Wanted: a roof for the moving head of a bench robot that also holds the end of its cable chain. Yearly need 1,200; dry rooms.

The datum is midway between two M4 threads in the head's back plate, at x ±38 mm. y runs to the rear, z = 0 is the head's upper edge.

- The head's cover to be closed: x ±51, from y = -69 to 5 mm.
- The chain's end bracket hangs below on two M4 screws at x 32, y 87 and 117 mm. The chain is 60 mm wide, centred on y = 102, and leaves to the right with its links 1.4 mm below z = 0.
- A tube block stands on top: M3 screws from below at x -9, y -64 and -42 mm.
- Two leads come up at x 8, y 36 mm through a grommet for a 20 mm hole in 3 mm sheet.
- Someone may tug the chain with 20 N.

One piece of sheet can close the head and reach back to the chain, so the roof is laser-cut from 3 mm 5052-H32, the thickness the grommet needs, and folded once.

The chain's screws are about 100 mm behind the back plate's threads. Across the grommet's hole 55 mm of width remain; 20 N x 66 mm there gives about 16 MPa. The end drops roughly 0.5 mm.

At the rear the sheet widens to the right as a wing over the chain's bracket. A flange along the wing's front edge, 20 mm high overall, stiffens it. It has to turn down in front of the chain, where it clears it by 4 mm; across the chain's path there are only 1.4 mm.

The inside bend radius equals the thickness. A 4 mm notch at the flange's end separates the bend from the flat sheet. Ahead of the wing the right side narrows to x = 24 mm.

CAD program (build123d, mm):

```python
"""Head top. Closes the shroud and carries the chain's moving end.

The brief's datum lies at y = 384 here; x and z are the same.
"""

from build123d import *

RIGHT = (1, 0, 0)
BACK = (0, 1, 0)
UP = (0, 0, 1)
STANDING = (Align.CENTER, Align.CENTER, Align.MIN)
CUT = Mode.SUBTRACT


def both(half, about=0):
    return about - half, about + half


def grid(xs, ys, zs):
    """Every point with these coordinates; each is one value or several."""
    xs, ys, zs = (v if isinstance(v, (tuple, list)) else (v,) for v in (xs, ys, zs))
    return [(x, y, z) for x in xs for y in ys for z in zs]


def facing(point, way, x_dir=None):
    return Plane(origin=point, x_dir=x_dir, z_dir=way).location


CLEAR = {3: 3.4, 4: 4.5, 5: 5.5, 6: 6.6, 8: 9}
HEAD_X = -256
SHROUD_HALF = 51
SHROUD_Y = 315
SHROUD_Z = (345, 660)
BACK_Y = (379, 389)
BACK_MID = sum(BACK_Y) / 2
TOP_T, TOP_SCREW_X, TOP_REAR, TOP_NECK, TOP_WING, TOP_FLANGE_Y, TOP_FLANGE_H = 3, both(38), 516, 24, 70, 449, 20
TOP_FLANGE_X, TOP_ROOT, TOP_DUCT, TOP_DUCT_D = 28, TOP_FLANGE_Y + 2 * TOP_T, (8, 420), 20
MANIFOLD_AT = (-9, 331, SHROUD_Z[1] + TOP_T)
MANIFOLD_SCREW_Y = both(11)
LINK_PITCH = 25
LINK_BEND = 30
CHAIN_X = 58
CHAIN_Y = 486
CHAIN_MOVING = 17  # with X on its right buffer one link still lies straight before the end bracket, which sits behind the head top's flange
CHAIN_SPARE = 38  # so much further could the head go to the left before the chain ends
CHAIN_END = CHAIN_X - (CHAIN_MOVING + 1 - 180 // LINK_BEND) * LINK_PITCH + CHAIN_SPARE
CHAIN_SCREW = 20
CHAIN_SCREW_Y = both(15)


def bosses(points, way, d, length, mode=Mode.ADD):
    with Locations(*(facing(p, way) for p in points)):
        Cylinder(d / 2, length, align=STANDING, mode=mode)


def holes(points, way, d, depth):
    bosses(points, way, d, depth, CUT)


def outline(points, radius=0):
    with BuildSketch(mode=Mode.PRIVATE) as shape:
        with BuildLine():
            Polyline(*points, close=True)
        make_face()
        if radius:
            fillet(shape.vertices(), radius)
    return shape.sketch


def prism(sketch, axis, span, mode=Mode.ADD):
    """Extrudes along x a sketch in (y, z), along y one in (x, z), along z one in (x, y)."""
    start, end = sorted(span)
    plane, way = {"x": (Plane.YZ.offset(start), RIGHT), "y": (Plane.XZ.offset(-start), BACK), "z": (Plane.XY.offset(start), UP)}[axis]
    extrude(plane.location * sketch, amount=end - start, dir=way, mode=mode)


CHAIN_END_SCREWS = grid(CHAIN_END - CHAIN_SCREW - HEAD_X, [CHAIN_Y + y for y in CHAIN_SCREW_Y], 0)

with BuildPart() as top:
    prism(outline([(-SHROUD_HALF, SHROUD_Y), (SHROUD_HALF, SHROUD_Y), (SHROUD_HALF, BACK_Y[1]), (TOP_NECK, BACK_Y[1] + 20), (TOP_NECK, TOP_ROOT + 4), (TOP_FLANGE_X, TOP_ROOT + 4),
                   (TOP_FLANGE_X, TOP_ROOT), (TOP_WING, TOP_ROOT), (TOP_WING, TOP_REAR), (-SHROUD_HALF, TOP_REAR)]), "z", (0, TOP_T))
    fillet(top.edges().filter_by(Axis.Z).group_by(Axis.Y)[-1], 4)
    with BuildSketch(Plane.YZ.offset(TOP_FLANGE_X)):  # the flange, bent at one thickness
        with Locations((TOP_ROOT, -TOP_T)):
            Circle(2 * TOP_T)
            Circle(TOP_T, mode=CUT)
            Rectangle(2 * TOP_T, 2 * TOP_T, align=(Align.MAX, Align.MIN), mode=Mode.INTERSECT)
        with Locations((TOP_FLANGE_Y, -TOP_T)):
            Rectangle(TOP_T, TOP_FLANGE_H - 2 * TOP_T, align=(Align.MIN, Align.MAX))
    extrude(amount=TOP_WING - TOP_FLANGE_X)
    holes(grid(TOP_SCREW_X, BACK_MID, 0) + CHAIN_END_SCREWS, UP, CLEAR[4], TOP_T)
    holes(grid(MANIFOLD_AT[0], [MANIFOLD_AT[1] + y for y in MANIFOLD_SCREW_Y], 0), UP, CLEAR[3], TOP_T)
    holes([(*TOP_DUCT, 0)], UP, TOP_DUCT_D, TOP_T)

result = top.part
```
